The spindle of a turbo pump runs at 80,000 rpm in two ball bearings that can slide a little in their seats. A wave spring under the lower bearing takes out their play. This part goes between spring and bearing, and limits how far the spindle can sink. Heights are from the floor of the seat.
- Seat: 19.1 mm bore with a flat floor. The part must slide in it.
- Spring: 15.3 mm inside, 18.6 mm outside, standing on the floor. It gives 25 N at a height of 1 mm.
- Bearing: 8 x 19 mm, lower face at 2.5 mm. Only its outer ring may be touched; the inner ring, 11.5 mm across, spins.
- The rotor's discs run 0.3 mm above fixed faces. The spindle must be stopped after half of that.
- It works in vacuum, near bearing grease, and has to be washable.
- 500 a year.

Two heights decide this part: the spring needs 1 mm and the stop has to act after 0.15 mm. I turn it from 304L bar in one chucking; stainless needs no coating in vacuum.

A flange of 18.9 mm slides in the 19.1 mm seat and rests on the spring. Its top is recessed 0.5 mm deep and 16 mm across, so only a 1.45 mm wide rim touches the bearing, well outside the spinning ring. That rim lies almost straight above the spring, so the 25 N hardly bends the flange.

A 15 mm boss reaches down inside the spring and keeps it central. The cup is 2.35 mm high in a space of 2.5 mm, so the boss lands on the floor after 0.15 mm and the discs still have 0.15 mm left. An 8 mm hole runs through the middle.

CAD program (OpenSCAD, mm):

```openscad
// Spring cup. z = 0 is the underside of the pump; the floor of the seat is at z = CUP_FLOOR.

$fn = 96;

SPINDLE_BEARINGS = [10, 69];
SPINDLE_SEAT = 19.1;
CUP_FLOOR = 7.5;
SINK = 0.15;
eps = 0.01;

top = SPINDLE_BEARINGS[0];
seat = CUP_FLOOR + 1;

module rod(d, z0, z1) {
    translate([0, 0, z0])
        cylinder(d = d, h = z1 - z0);
}

difference() {
    union() {
        rod(15, CUP_FLOOR + SINK, seat);
        rod(SPINDLE_SEAT - 0.2, seat, top);
    }
    rod(16, top - 0.5, top + eps);
    rod(8, CUP_FLOOR, top + eps);
}
```
